In a linear module, 4 mm balls carry a table along a 544 mm aluminium channel, and this part gives one wall of the channel a track for them. Measured from the line of ball centres, the carriage's side lies 0.5 mm in front, the channel wall's face 1.25 mm behind, the nearest mounting holes 7.5 mm behind and the channel's floor 7 mm below; a 0.6 mm wire that keeps the balls in the carriage runs with its centre 2.4 mm behind the line, and end pieces bolt against both ends of the channel. A ball presses at 45°, up or down, with as much as 0.6 kN, the carriage enters from one end with its balls in place, and 3,000 tracks are needed a year.

A 4 mm ball at 0.6 kN would dent aluminium, so the track is 100Cr6 bar, milled soft and then hardened. The groove is a Gothic arch of 2.08 mm radius, 0.52 of the ball's diameter, which gives contact at 45° both ways. A relief 1.5 mm wide between the flanks reaches 3 mm behind the ball line and clears the wire, which ends at 2.7 mm.

The bar is 4.8 x 9.8 mm, so 2.3 mm of steel stays behind the relief. Bevels of 1.8 mm on the front edges let the wall's lips be swaged over them. The groove is ground after that, in the channel, so the seat's errors are ground out. At 543 mm the bar is 0.5 mm short of each end and can't hold the end pieces off. Each end of the groove has a 10° ramp, 0.6 mm deep, that leads the balls in.

CAD program (build123d, mm):

```python
"""Raceway. About the line of the ball centres."""

import math
from build123d import *

STROKE = 400
BASE_L = STROKE + 144
BALL_D = 4
ROW_Y = 23.5
ARCH_R = 0.52 * BALL_D
GROOVE_PLAY = 0.01  # the balls are chosen by size to take this up, with a light preload
ARCH_SHIFT = (ARCH_R - BALL_D / 2 - GROOVE_PLAY) / math.sqrt(2)  # of each flank's centre from the ball's, both ways
ROOT_W, ROOT_DEPTH = 1.5, 3  # relief between the flanks; in the raceway, the ball retainer runs in it
ENTRY_ANGLE = 10
RACE_ENTRY = 0.6
GUIDE_GAP = 1  # between carriage and raceway
RACE_T, RACE_H, RACE_BEVEL = 4.8, 9.8, 1.8  # hardened bar, swaged into its seat; the groove is ground afterwards, in the channel
RACE_SHORT = 0.5  # of each end of the channel
RACE_L = BASE_L - 2 * RACE_SHORT
RACE_Y = ROW_Y + GUIDE_GAP / 2
X = Vector(1, 0, 0)
Y = Vector(0, 1, 0)


def facing(normal, points):
    """Places on a face that looks along normal."""
    return Locations(*[Plane(tuple(p), z_dir=normal).location for p in points])


def cut_groove(x0, x1, y, z, way, entry):
    """A Gothic arch along x for balls whose centres lie at y, z; its root lies along way, and each end is ramped by entry."""
    with BuildSketch(Plane.YZ.offset(x0)) as arch:
        for s, mode in ((1, Mode.ADD), (-1, Mode.INTERSECT)):
            with Locations((y - way * ARCH_SHIFT, z + s * ARCH_SHIFT)):
                Circle(ARCH_R, mode=mode)
        with Locations((y + way * ROOT_DEPTH / 2, z)):
            Rectangle(ROOT_DEPTH, ROOT_W)
    extrude(arch.sketch, x1 - x0, mode=Mode.SUBTRACT)
    for x, inward in ((x0, X), (x1, -X)):
        with facing(inward - way * math.tan(math.radians(ENTRY_ANGLE)) * Y, [(x, y + way * entry, z)]):
            Cylinder(BALL_D / 2, 4 * BALL_D, mode=Mode.SUBTRACT)


with BuildPart() as raceway:
    with Locations((0, RACE_Y - ROW_Y, 0)):
        Box(RACE_L, RACE_T, RACE_H, align=(Align.MIN, Align.MIN, Align.CENTER))
    chamfer(raceway.edges().filter_by(Axis.X).group_by(Axis.Y)[0], RACE_BEVEL)
    cut_groove(0, RACE_L, 0, 0, 1, RACE_ENTRY)

result = raceway.part
```
